Keeps the two ball bearings of a sweeper's rear wheel apart on their fixed axle.

- Axle: 30 diameter.
- Bearings: 6206 with seals, 16 wide. Their inner rings are 41 across at the shoulder, and the seals begin just outside that.
- Datum: the inner face of the first bearing. The hub's two shoulders hold the outer rings 34 apart from there.
- The hub's bore between the bearings is 54.
- An M12 screw in the axle's end clamps both inner rings through this part, with up to 40 kN.
- Indoor dust and wash water.
- Needed: 120 a year.

The clamp force has to pass from one inner ring to the other without loading the balls, so the length equals the distance between the hub's shoulders: 34 mm. A shorter one would let the screw squeeze the bearings against those shoulders.

The outside is 38 mm. It bears on the inner rings and stays 1.5 mm inside their edge, clear of the seals. The bore is 30.4 mm and slides freely over the axle. Inside the chamfers each end face still has 301 mm², but the corners of the bearings' bores are rounded by 1 to 1.5 mm and don't touch it. At worst the rings bear from 33 to 37 mm across, on 220 mm², so 40 kN presses it with 182 MPa, which S355 takes.

It is turned from bar, so both faces can be held square to the bore. Chamfers of 0.5 mm at all four edges keep burrs off the bearing faces. It is zinc-plated against damp.

CAD program (build123d, mm):

```python
"""Axle spacer."""

import math
from build123d import *

AXLE_D = 30
AXLE_L = 66
HERE = Location()


def outline(plane, corners, inset=0):
    """A face through corners (u, v), or (u, v, radius) where they are rounded."""
    points, runs = [Vector(*c[:2]) for c in corners], []
    for k, (p, c) in enumerate(zip(points, corners)):
        a, b = (points[k - 1] - p).normalized(), (points[(k + 1) % len(points)] - p).normalized()
        radius, half = c[2] if len(c) > 2 else 0, math.radians(a.get_angle(b)) / 2
        reach = radius / math.tan(half)
        runs.append((p + a * reach, p + (a + b).normalized() * (radius / math.sin(half) - radius), p + b * reach) if radius else (p,))
    edges = []
    for run, following in zip(runs, runs[1:] + runs[:1]):
        if len(run) == 3:
            edges.append(Edge.make_three_point_arc(*run))
        if (following[0] - run[-1]).length > 1e-6:
            edges.append(Edge.make_line(run[-1], following[0]))
    wire = Wire(edges)
    return plane * Face(wire.offset_2d(-inset) if inset else wire)


def spun(profile, at=HERE, mode=Mode.ADD):
    """Revolves (radius, z) corners about the z axis of a place."""
    revolve(at * outline(Plane.XZ, profile), Axis.Z.located(at), mode=mode)


r, length = AXLE_D / 2 + 0.2, AXLE_L - 32
with BuildPart() as p:
    spun([(r + 0.5, 0), (18.5, 0), (19, 0.5), (19, length - 0.5), (18.5, length), (r + 0.5, length), (r, length - 0.5), (r, 0.5)])

result = p.part
```
